- Smooth front cover over a robot's hip link, used on both legs.
- Datum: the point where the hip's roll axis (fore and aft) and yaw axis (upright) cross.
- Link: its upright's front face is 23 ahead, with 6 mm holes on the roll axis and 22 below it. Its base is round, radius 35.2, from 38 to 48.5 below; behind the yaw axis it grows to radius 38 and stays visible.
- Roll drive's housing, which turns against the link: front face 15 ahead, radius 37.
- Thigh: 76 across, turning 49.5 below.
- It should run on smoothly from the thigh to a rounded top, and show no screws.
- It must come off for service without tools, and survive falls.
- 2,000 a year.

The link is the same on both sides, so the cap is symmetrical and one mould makes all 2,000. It is PC-ABS with a 2 mm wall, and draws straight to the front.

At its foot it is a half round of 38 mm radius, flush with the thigh and with the link's rear half. Its inside clears the link's base by 0.8 straight ahead. With an even wall and its draft alone, it would run about 0.1 into the base's upper edge on both sides, 16 ahead and 31 out from the middle. So the inside is opened to a radius of 35.7 about the yaw axis, from 37 below the roll axis down to the foot; that gives a gap of at least 0.5 all round and leaves at least 1.5 of wall. It narrows upward and closes about 31 mm above the roll axis.

The back is cut to what the housing sweeps. Above, it ends 16 ahead, 1 mm from the housing's face. Below, its sides run on back past the drum: their upper edge slopes from 25 below the roll axis at the housing's face to about 37 at the yaw axis. The lower edge rises by up to 0.5 toward the front, as draft.

Two pegs of 3.6 mm push into rubber sockets in the link's holes. They hold the cap without screws and let it give in a fall. A short slot marks its face.

The part in build123d (millimetres):

```python
"""Hip cap."""

import math
from bisect import bisect
from collections import namedtuple
from functools import cache
from itertools import accumulate
from build123d import *

HIP_YAW_DROP = 48.5
ARM_YAW_DROP = 44.5
X, Y, Z = Vector(1, 0, 0), Vector(0, 1, 0), Vector(0, 0, 1)
WAY = {"x": X, "y": Y, "z": Z}
DOWN_FRONT = Plane((0, 0, 0), -Z, -Y)  # rows run down, and the shell draws to the front


def across(axis, at):
    """The sketch plane square to an axis. Its coordinates are y, z for "x"; x, z for "y"; x, y for "z"."""
    return Plane(WAY[axis] * at, Y if axis == "x" else X, -Y if axis == "y" else WAY[axis])


def polar(radius, angle, u=0.0, v=0.0):
    return u + radius * math.cos(math.radians(angle)), v + radius * math.sin(math.radians(angle))


def closed(bends):
    """A face from bends (start, middle, end) with straight lines between them; a sharp corner has no middle."""
    edges = []
    for (start, middle, end), following in zip(bends, bends[1:] + bends[:1]):
        if middle is not None:
            edges.append(Edge.make_three_point_arc(start, middle, end))
        if (following[0] - end).length > 1e-5:
            edges.append(Edge.make_line(end, following[0]))
    face = Face(Wire(edges))
    return face if face.normal_at().Z > 0 else -face


def outline(*corners):
    """A polygon of corners (u, v) or (u, v, radius)."""
    points, bends = [Vector(c[0], c[1]) for c in corners], []
    for k, (corner, p) in enumerate(zip(corners, points)):
        if len(corner) < 3 or not corner[2]:
            bends.append((p, None, p))
            continue
        a, b = (points[k - 1] - p).normalized(), (points[(k + 1) % len(points)] - p).normalized()
        half = math.acos(a.dot(b)) / 2
        reach = corner[2] / math.tan(half)
        bends.append((p + a * reach, p + (a + b).normalized() * corner[2] * (1 / math.sin(half) - 1), p + b * reach))
    return closed(bends)


def belt(*wheels, inset=0.0):
    """The outline that a belt takes anticlockwise round wheels (u, v, radius); it runs inside those of negative radius."""
    wheels = [(u, v, r - inset) for u, v, r in wheels]
    normals = [math.degrees(math.atan2(b[1] - a[1], b[0] - a[0]) - math.acos((a[2] - b[2]) / math.dist(a[:2], b[:2]))) for a, b in zip(wheels, wheels[1:] + wheels[:1])]
    bends = []
    for k, (u, v, r) in enumerate(wheels):
        sweep = (normals[k] - normals[k - 1]) % 360 - 360 * (r < 0)
        start, middle, end = (Vector(polar(r, normals[k - 1] + sweep * f, u, v)) for f in (0, 0.5, 1))
        bends.append((start, middle if r else None, end))
    return closed(bends)


def prism(sketch, axis, a, b):
    return Solid.extrude(across(axis, a) * sketch, WAY[axis] * (b - a))


def lathe(corners, at=(0, 0, 0), along=Z):
    """A solid of revolution from corners (radius, height) or (radius, height, fillet) about the line through at."""
    return Plane(at, z_dir=along).location * Solid.revolve(Plane.XZ * outline(*corners), 360, Axis.Z)


def pad(sketch, axis, a, b, mode=Mode.ADD):
    extrude(across(axis, a) * sketch, b - a, dir=WAY[axis], mode=mode)


def pocket(sketch, axis, a, b):
    pad(sketch, axis, a, b, Mode.SUBTRACT)


def join(*solids):
    for solid in solids:
        add(solid, clean=False)


def remove(*solids):
    for solid in solids:
        add(solid, clean=False, mode=Mode.SUBTRACT)


def section(x, y0, y1, z0, z1, n, mid, slope, side):
    """The outline across X at x: y0 to y1 wide at height mid, z0 to z1 high. n: 2 an ellipse, 3 full, 6 nearly square; (above, below) if they differ. Both halves lean in from mid by slope, the draft."""
    y, half, edges = (y0 + y1) / 2, (y1 - y0) / 2, []
    for high, power in zip((z1 - mid, z0 - mid), n if isinstance(n, tuple) else (n, n)):
        if abs(high) < 1e-6:
            edges.append(Edge.make_line((x, y1, mid), (x, y0, mid)))
            continue
        lean = min(slope * abs(high), 0.6 * half)
        turns = [k * math.pi / 400 for k in range(401)]
        rise = [abs(math.sin(t)) ** (2 / power) if 0 < k < 400 else 0 for k, t in enumerate(turns)]
        fine = [Vector(x, y + (half - lean * r) * math.copysign(abs(math.cos(t)) ** (2 / power), math.cos(t)), mid + high * r) for t, r in zip(turns, rise)]
        run = [0, *accumulate((b - a).length for a, b in zip(fine, fine[1:]))]
        spots = [(bisect(run, s := run[-1] * k / 12) - 1, s) for k in range(1, 12)]
        points = [fine[0], *(fine[i] + (fine[i + 1] - fine[i]) * ((s - run[i]) / (run[i + 1] - run[i])) for i, s in spots), fine[-1]]
        ways = [Vector(0, -lean, way * high).normalized() * (run[-1] / 12) for way in (1, -1)]
        edges.append(Edge.make_spline(points, ways, parameters=list(range(13)), scale=False))
    return Wire([edges[side < 0], Edge.make_line((x, y0, mid), (x, y1, mid))] if side else edges)


def rounded(s, depth, how):
    """Rows that close the end s over depth: a "dome", a barrel about "y" or "z" (which narrows at its tip, for draft), or "flat" with an edge of that radius."""
    x, y0, y1, z0, z1, n, mid = s
    y, out = (y0 + y1) / 2, []
    for f in (0.12, 0.2, 0.3, 0.4, 0.5, 0.6, 0.7, 0.8, 0.87, 0.93, 0.97, 0.99, 1):
        fy, fz = {"dome": (f, f), "y": (1, f), "z": (f, 1 - (1 - f) ** 4 * 1.3), "flat": (1, 1)}[how]
        edge = abs(depth) * (1 - f) * (how == "flat")
        out.append((x + depth * (1 - math.sqrt(1 - f * f)), y + (y0 - y) * fy + edge, y + (y1 - y) * fy - edge, mid + (z0 - mid) * fz + edge, mid + (z1 - mid) * fz - edge, n, mid))
    return out


def even(rows):
    """Rows at even steps, on curves that pass through the given ones and never overshoot them: a loft through uneven sections bulges."""
    flat = [(*r[:5], *(r[5] if isinstance(r[5], tuple) else (r[5], r[5])), r[6]) for r in rows]
    steps = [math.hypot(b[0] - a[0], max(abs(v - u) for u, v in zip(a[1:5], b[1:5]))) for a, b in zip(flat, flat[1:])]
    rates = [[(v - u) / h for u, v in zip(a, b)] for a, b, h in zip(flat, flat[1:], steps)]
    slopes = [rates[0], *([2 * p * q / (p + q) if p * q > 0 else 0 for p, q in zip(a, b)] for a, b in zip(rates, rates[1:])), rates[-1]]
    out, count = [], min(max(round(sum(steps) / 15), 20), 40)
    for i in range(count):
        s, k = i * sum(steps) / (count - 1), 0
        while k < len(steps) - 1 and s > steps[k]:
            s, k = s - steps[k], k + 1
        t, h = s / steps[k], steps[k]
        r = [(1 + 2 * t) * (1 - t) ** 2 * a + t * (1 - t) ** 2 * h * p + t * t * (3 - 2 * t) * b + t * t * (t - 1) * h * q for a, b, p, q in zip(flat[k], flat[k + 1], slopes[k], slopes[k + 1])]
        out.append((*r[:5], (r[5], r[6]), r[7]))
    return out


def laid(rows, wall, start, end, past):
    rows = [(*r[:5], r[5] if len(r) > 5 else 2.5, r[6] if len(r) > 6 else (r[3] + r[4]) / 2) for r in rows]
    if wall:
        slope = lambda k, i: (rows[min(k + 1, len(rows) - 1)][i] - rows[max(k - 1, 0)][i]) / (rows[min(k + 1, len(rows) - 1)][0] - rows[max(k - 1, 0)][0])
        rows = [(r[0], *(r[i] + wall * math.hypot(1, slope(k, i)) * (1 if i % 2 else -1) for i in range(1, 5)), *r[5:]) for k, r in enumerate(rows)]
    for way, how in ((1, start), (-1, end)):
        first, rest = (rows[0], rows[1:]) if way > 0 else (rows[-1], rows[-2::-1])
        first = (first[0] + way * (wall if how else -past * bool(wall)), *first[1:])
        rows = ((rounded(first, way * max(how[0] - wall, 1), how[1]) if how else [first]) + rest)[::way]
    return even(rows)


def body(rows, wall=0.0, start=None, end=None, side=0, past=1.0, draft=1.5, at=Plane.XY, shape=section):
    """A smooth solid along X through rows (x, y0, y1, z0, z1, n, mid); n and mid may be left off; mid = z0 (a flat bottom) is for solid bodies with square or dome ends only.
    start, end: (depth, "dome", "y", "z" or "flat") closes that end inside the first or last x, round or with an edge radius, and the next row lies further in than depth; None cuts it square and leaves it open.
    With wall: the room inside, which runs past an open end. side: 1 or -1 gives only what lies above or below mid; a room then reaches 1 past it, so that a half shell is the one less the other. at: where X, Y and Z lie."""
    rows = [(*r[:6], r[6] - side * bool(wall)) for r in laid(rows, wall, start, end, past)]
    near = [(rows[max(k - 1, 0)], rows[min(k + 1, len(rows) - 1)]) for k in range(len(rows))]
    steep = [min(math.hypot(1, max(abs(b[1] - a[1]), abs(b[2] - a[2])) / (b[0] - a[0])), 4) for a, b in near]
    return Solid.make_loft([at * shape(*r, math.tan(math.radians(draft)) * s, side) for r, s in zip(rows, steep)])


RUN_GAP = 1
Size = namedtuple("Size", "name case_d stator_d gear_d roller rows flange_d spigot_d output dowel_d carrier mount rim_d gear_length nest ring ball cap_screws ratio hexagon connector")
Connector = namedtuple("Connector", "socket plug body tongue")
PICO_LOCK = Connector("Drive socket", "Drive plug", (16, 7.6, 2), (13, 1.06, 4))  # Molex Pico-Lock 2.0, six poles
SMALL = Size("54", 54, 43, 42, (30, 41), 1, 34, 6, (3, 25), 3, (3, 15, 4), (3, 4, 48.5), 0, 15, 4.5, (26, 21), ("686", 6, 13), 4, 36, (5, 4), PICO_LOCK)
HIP = SMALL._replace(rows=2, output=(4, 24), mount=(3, 6, 48.5))  # a leg hangs on it: two bearings stand 74 N m of tilt, and the screws hold 40 N m by friction
CAP_WALL = 2
SLOPE = math.tan(math.radians(1))  # walls that look square lean by this draft
PEG_D = 3.6
PEG_GRIP = 2.8


def peg(at, out, length, root=4.6):
    """at: the mouth of its socket, on which its shoulder stops."""
    r = PEG_D / 2
    return lathe([(0, -PEG_GRIP), (r - 0.5, -PEG_GRIP), (r - 0.04, 0.7 - PEG_GRIP), (r, 0), (root / 2, 0), (root / 2 + length * SLOPE, length), (0, length)], at, out)


Yoke = namedtuple("Yoke", "size drop face drum_r base_r thick root rows chin notch")
SHOULDER_YOKE = Yoke(SMALL, ARM_YAW_DROP, 22, 34, 31, 5.5, 14, [(-37, 11, 17, 3), (-33, 19, 25, 3), (-26, 28, 31, 3), (-13, 35, 35, 3), (0, 37, 36, 3), (15, 36, 35.5, 2.7), (30, 33, 33.5, 2.3), (ARM_YAW_DROP, 31, 31, 2)], -31, (-34.4, -19))
HIP_YOKE = Yoke(HIP, HIP_YAW_DROP, 16, 37, 38, 7, 20, [(-35, 7, 8, 2.2), (-31, 16, 17, 2.2), (-22, 25, 26, 2.2), (-10, 30.5, 32, 2.2), (3, 33, 35, 2.2), (20, 35.5, 37, 2.1), (36, 37.5, 38, 2), (HIP_YAW_DROP, 38, 38, 2)], -25, (-36.8, -29.5))
SHOULDER_YOKE, HIP_YOKE = (yoke._replace(rows=tuple(yoke.rows)) for yoke in (SHOULDER_YOKE, HIP_YOKE))
YOKE_PEG_Z = -22


def yoke_pegs(yoke):
    return [(0, -yoke.face - yoke.thick, z) for z in (0, YOKE_PEG_Z)]


@cache
def cap_skin(yoke, depth=0.0):
    return body([(d, -w, w, -f, f, n, 0) for d, w, f, n in yoke.rows], depth, side=1, at=DOWN_FRONT)


def drum_room(yoke):
    """What the roll drum needs of a cap."""
    top = -yoke.drum_r - RUN_GAP
    chin = [(-yoke.face, top - 0.8, 3)] if yoke.chin < -30 else [(-yoke.face, yoke.chin, 6)]
    return prism(outline((-yoke.face, 50), *chin, (2, top), (30, top), (30, 50)), "x", -48, 48)


@cache
def make_yoke_cap(yoke):
    floor, height = yoke.notch
    with BuildPart() as part:
        join(cap_skin(yoke))
        remove(cap_skin(yoke, CAP_WALL).cut(*[peg(p, -Y, 20) for p in yoke_pegs(yoke)]))
        remove(drum_room(yoke))
        remove(Solid.make_cylinder(yoke.base_r - CAP_WALL - 0.3, yoke.drop - yoke.drum_r + 1, Plane((0, 0, -yoke.drop - 1), Y, Z)))  # 0.5 round the link's base, which the drafted inside would cut into
        pocket(belt((-3, height, 0.7), (3, height, 0.7)), "y", floor, floor - 3)
        pocket(outline((2, -yoke.drop + 0.01), (-45, 0.5 - yoke.drop), (-45, -60), (2, -60)), "x", -48, 48)  # draft
    return part.part


result = make_yoke_cap(HIP_YOKE)
```
